This piece joins a landing leg to the underside of a spray multicopter's body plate. Zero is the point where the leg's axis meets that underside; x runs lengthwise toward the aircraft's middle, y outward. The leg is a 16 mm tube that leans 15 degrees, foot outward, and is pushed in from below. It must come out again for service. The tube is 290 long and ends 10 short of the skid's axis, which lies 315.8 from zero, measured down the leg. The plate has two 4.3 mm holes at x = ±5.5, y = 0, and screws come down through them. The tank's wall stands 13 mm from the leg's axis toward +x, and about as far off toward -y, so no tool gets in on either of those sides. A 2 g landing pushes 130 N up the leg, and a full tank in a hard pull-up draws about 70 N down. Fertiliser and rinse water get everywhere. We build 120 a year of this hand.

A leaning tube under a flat plate asks for a block with a slanted top. This one is 38 long on the leg's axis, cut off 15 degrees askew so that it lies flat on the plate. Two M4 threads go in square to the plate, 9.5 deep. The tube's seat stops 15.8 from the top, which leaves solid metal under the threads.

The 16.1 bore takes the leg over 22 mm, with a wall of just under 3 mm, thinned to 1.1 at one spot beside the clamp screw's sunk head. The round body, 22 across, passes the tank's wall by 2. A 1.5 mm slit on the outward side and one M3 screw clamp the tube, so the leg comes out without disturbing the plate. The screw's head sits on the -x side, away from the tank, where a key reaches it. That makes the piece handed.

It is milled from 6061, tumbled and anodised, with only the threads masked; threadlocker on the screws keeps the wet out of those. The bore is anodised too: left bare, it would corrode and seize the leg, and a coat of 10 microns takes only about 0.01 off the 0.1 of play.

The model, in build123d:

```python
"""Mirrored leg socket. Zero is where the leg's axis meets the plate; z runs up the leg, 15 degrees off the plate's upright."""

import math
from collections import namedtuple
from build123d import *

ARM_HEIGHT = 342  # over the floor
PLATE_T = 2
PLATE_GAP = 40
PLATE_OUT = PLATE_GAP / 2 + PLATE_T
SEAT_PLAY = 0.1
SLIT_W = 1.5
LEG_D = 16
SPLAY = 15
SLEEVE_D = 30
SKID_Z = SLEEVE_D / 2 - ARM_HEIGHT
CLAMP_D, CLAMP_SCREW, CLAMP_TIP_R, CLAMP_SEAT = 22, 11.5, 4.5, 3.5
LEG_SOCKET_L, LEG_SCREW_X, LEG_PINCH_Z = 38, 5.5, -31
TEE_FLOOR = 10
LEG_L = 290
LEG_SOCKET_FLOOR = (-PLATE_OUT - SKID_Z) / math.cos(math.radians(SPLAY)) - LEG_L - TEE_FLOOR
PORT_THREAD = 12
PORT_PITCH = 1.5
X = Vector(1, 0, 0)
Z = Vector(0, 0, 1)
ON_BASE = (Align.CENTER, Align.CENTER, Align.MIN)
PITCH = {3: 0.5, 4: 0.7, 5: 0.8, 6: 1, 8: 1.25, PORT_THREAD: PORT_PITCH}
Bore = namedtuple("Bore", "at along d depth kind through lead", defaults=("drill", True, 0))
Slit = namedtuple("Slit", "start end normal d")


def core_depth(hole):
    """How deep the core hole of a blind thread is drilled."""
    return hole.depth + 3 * PITCH[hole.d]


def rod(at, along, d, length, mode=Mode.ADD):
    with Locations(Plane(at, z_dir=along)):
        Cylinder(d / 2, length, align=ON_BASE, mode=mode)


def cut_holes(holes):
    for hole in holes:
        rod(hole.at, hole.along, hole.d, hole.depth, Mode.SUBTRACT)
        if hole.kind == "tap" and not hole.through:
            rod(hole.at, hole.along, hole.d - PITCH[hole.d], core_depth(hole), Mode.SUBTRACT)
        if hole.lead:
            with Locations(Plane(hole.at, z_dir=hole.along)):
                Cone(hole.d / 2 + hole.lead, hole.d / 2 - 0.2, hole.lead + 0.2, align=ON_BASE, mode=Mode.SUBTRACT)


def cut_slit(slit):
    start, end = Vector(slit.start), Vector(slit.end)
    with BuildSketch(Plane((start + end) / 2, x_dir=end - start, z_dir=slit.normal)) as kerf:
        SlotCenterToCenter((end - start).length, slit.d)
    extrude(kerf.sketch, SLIT_W / 2, both=True, mode=Mode.SUBTRACT)


def pinch(at, along, size, seat, far, sunk=0):
    """The holes of a screw that draws a slit shut: at lies in the slit, the head bears seat before it, the thread runs out by far."""
    at = Vector(at)
    holes = [Bore(at - along * seat, along, {3: 3.4, 4: 4.5}[size], seat - SLIT_W / 2), Bore(at + along * SLIT_W / 2, along, size, far - SLIT_W / 2, "tap")]
    return [Bore(at - along * sunk, along, 6, sunk - seat, "flat", False), *holes] if sunk else holes


def drop(radius, reach, tip_r, angle):
    """The outline of a clamp: a ring drawn out to a round tip, reach away at that angle."""
    lean = math.acos((radius - tip_r) / reach)
    c, s = math.cos(lean), math.sin(lean)
    with BuildSketch() as outline:
        Circle(radius)
        with PolarLocations(0, 1, start_angle=angle):
            Polygon((radius * c, -radius * s), (reach + tip_r * c, -tip_r * s), (reach + tip_r * c, tip_r * s), (radius * c, radius * s), align=None)
        with PolarLocations(reach, 1, start_angle=angle):
            Circle(tip_r)
    return outline.sketch


LEG_WAY = Vector(0, -math.sin(math.radians(SPLAY)), math.cos(math.radians(SPLAY)))  # up the leg, as the plate sees it
PLATE_WAY = Vector(0, -LEG_WAY.Y, LEG_WAY.Z)  # upright, as the leg sees it
LEG_SOCKET_HOLES = [
    Bore((0, 0, -LEG_SOCKET_L), Z, LEG_D + SEAT_PLAY, LEG_SOCKET_L - LEG_SOCKET_FLOOR, "bore", False, 0.5),
    *(Bore((s * LEG_SCREW_X, 0, 0), -PLATE_WAY, 4, 9.5, "tap", False) for s in (-1, 1)),
    *pinch((0, CLAMP_SCREW, LEG_PINCH_Z), -X, 3, CLAMP_SEAT, 9, 10)]
LEG_SOCKET_SLIT = Slit((0, 30, -LEG_SOCKET_L - 28), (0, 30, -LEG_SOCKET_L + 5), X, 50)


def make_leg_socket():
    with BuildPart() as part:
        extrude(Pos(0, 0, -LEG_SOCKET_L) * drop(CLAMP_D / 2, CLAMP_SCREW, CLAMP_TIP_R, 90), LEG_SOCKET_L + 5, dir=Z)
        split(bisect_by=Plane((0, 0, 0), z_dir=PLATE_WAY), keep=Keep.BOTTOM)
        cut_holes(LEG_SOCKET_HOLES)
        cut_slit(LEG_SOCKET_SLIT)
    return part.part


piece = make_leg_socket()

with BuildPart() as part:
    add(piece)
    mirror(about=Plane.YZ, mode=Mode.REPLACE)

result = part.part
```
